- Right half of the bar by which people push a 182 kg robot, and lean on it.
- Datum: the middle of the grip; x right, y forward, z up, mm.
- Left half: meets it at x 0, joined by a bonded steel dowel, 12 across and 60 long, half in each; leave 0.8 between the halves.
- Frame seat: an upright face at y 130. An M10 bolt comes through it from the front at x 186, z -31, and reaches 22 past the face.
- The hood is pierced there by a 42 hole, centred at x 186, z -23.
- The body's rear is about 70 ahead of the grip; gloved hands must fit between.
- Load: 350 N down at x 40, with the same on the left half.
- Indoors, wiped with detergent; 300 a year.

The piece has to be a smooth grip and a sturdy bracket in one. A sand casting in A356 gives both, and 300 a year suit a simple pattern.

The grip is 21 mm round, which a glove closes on, and leaves about 60 mm to the body straight ahead, just under 50 mm at the nearest point there, and just over 40 mm beside the posts. It bends gently at first and then tightly, towards the corner of the body, and runs straight past the post to a rounded tip. A second bend of 62°, right round the corner, would close in on the hood to about 7 mm beyond the post, where fingers can wedge and straps catch. It stops at 20°, which leaves about 35 mm.

The post grows from 18 mm at the grip to about 31 mm at the seat, because the bending grows that way too, and still passes the hood's hole. It meets the grip in a 5 mm fillet, since a sand casting can tear at a sharp corner. Its end is milled upright and bears all round the bolt. The thread is 25 mm deep for the 22 mm that the bolt reaches. The left half's designer is asked for the same 20° bend, straight end and 5 mm fillet.

If the posts didn't resist twisting, the middle would see 350 × 146 mm = 51 N·m. Round the 12.1 mm dowel hole that is 63 MPa, below the roughly 80 MPa at which A356 yields as cast. Across the 0.8 mm gap the dowel carries it alone, at 51,000 N·mm / 170 mm³ = 300 MPa, so it must be a hardened one: soft stainless yields near 200. The pin chosen so far, ISO 2338, is unhardened, so the dowel's designer is asked for a hardened ISO 8734 pin of the same size, 12 × 60. The hole ends at x 32, so the dowel can't bottom before the gap is set.

CAD program (FreeCAD, mm):

```python
"""Right handle, drawn flat in the plane of its bow: from the middle of the grip, x runs right, and y forward and 13.5 degrees down.
BOW places it in the robot, whose origin is on the floor under the drive axle; the bolt's place is counted from there."""

import FreeCAD as App
import Part
from FreeCAD import Vector
import math

POST_X = 186

X, Y, Z = Vector(1, 0, 0), Vector(0, 1, 0), Vector(0, 0, 1)


def rod(d, z0, z1, point, way):
    """A cylinder from z0 to z1 along way, counted from point."""
    return Part.makeCylinder(d / 2, z1 - z0, point + way * z0, way)


SEAT_Y = 18
SEAT_T = 8
HANDLE_BOLT_Z = 939
HANDLE_BOLT = Vector(POST_X, SEAT_Y + SEAT_T, HANDLE_BOLT_Z)
BOW_TILT, BOW_D, BOW_ARCS, BOW_TIP, BOW_SEAM, DOWEL = 13.5, 21, ((560, 13), (150, 20)), 56, 0.8, (12, 60)  # radius and angle of each arc; the straight end, which the post's fillet lies on
BOW_TIP_FILLET = 9
DOWEL_SEAT = DOWEL[0] + 0.1  # the dowel is bonded in with retaining compound
BOW = App.Placement(Vector(0, -112, 970), App.Rotation(X, -BOW_TILT))
HANDLE_POST, HANDLE_THREAD = ((18, 44), (26, 84), (32, 140)), 25  # diameter, y
HANDLE_FILLET = 5  # where the post meets the grip


def bow_tip(point, way):
    """The straight end of the grip, with its rounded tip."""
    def at(r, h):
        return point + Z * r + way * h

    r, f = BOW_D / 2, BOW_TIP_FILLET
    k = f * math.sqrt(0.5)
    profile = Part.Wire([
        Part.makeLine(at(0, 0), at(r, 0)),
        Part.makeLine(at(r, 0), at(r, BOW_TIP - f)),
        Part.Arc(at(r, BOW_TIP - f), at(r - f + k, BOW_TIP - f + k), at(r - f, BOW_TIP)).toShape(),
        Part.makeLine(at(r - f, BOW_TIP), at(0, BOW_TIP)),
        Part.makeLine(at(0, BOW_TIP), at(0, 0)),
    ])
    return Part.Face(profile).revolve(point, way, 360)


def handle_casting():
    point, way = X * (BOW_SEAM / 2), X
    section = Part.Face(Part.Wire(Part.makeCircle(BOW_D / 2, point, way)))
    parts = []
    for radius, angle in BOW_ARCS:
        centre = point + Z.cross(way) * radius
        parts.append(section.revolve(centre, Z, angle))
        section = section.rotated(centre, Z, angle)
        turn = App.Rotation(Z, angle)
        point, way = centre + turn.multVec(point - centre), turn.multVec(way)
    parts.append(bow_tip(point, way))
    for (d0, y0), (d1, y1) in zip(HANDLE_POST, HANDLE_POST[1:]):
        parts.append(Part.makeCone(d0 / 2, d1 / 2, y1 - y0, Vector(POST_X, y0, 0), Y))
    casting = parts[0].multiFuse(parts[1:]).removeSplitter()
    # The post's outline is the only hole in a face of the grip
    outline = [e for f in casting.Faces for wire in f.Wires if not wire.isSame(f.OuterWire) for e in wire.Edges]
    return casting.makeFillet(HANDLE_FILLET, outline)


bolt = BOW.inverse().multVec(HANDLE_BOLT)
bolt_way = BOW.Rotation.inverted().multVec(Y)

result = handle_casting()
result = result.cut(rod(50, -SEAT_T, SEAT_T, bolt, bolt_way))
result = result.cut(rod(10, -SEAT_T - HANDLE_THREAD, 0, bolt, bolt_way))
result = result.cut(rod(DOWEL_SEAT, 0, DOWEL[1] / 2 + 2, Vector(0, 0, 0), X))
Part.show(result)
```
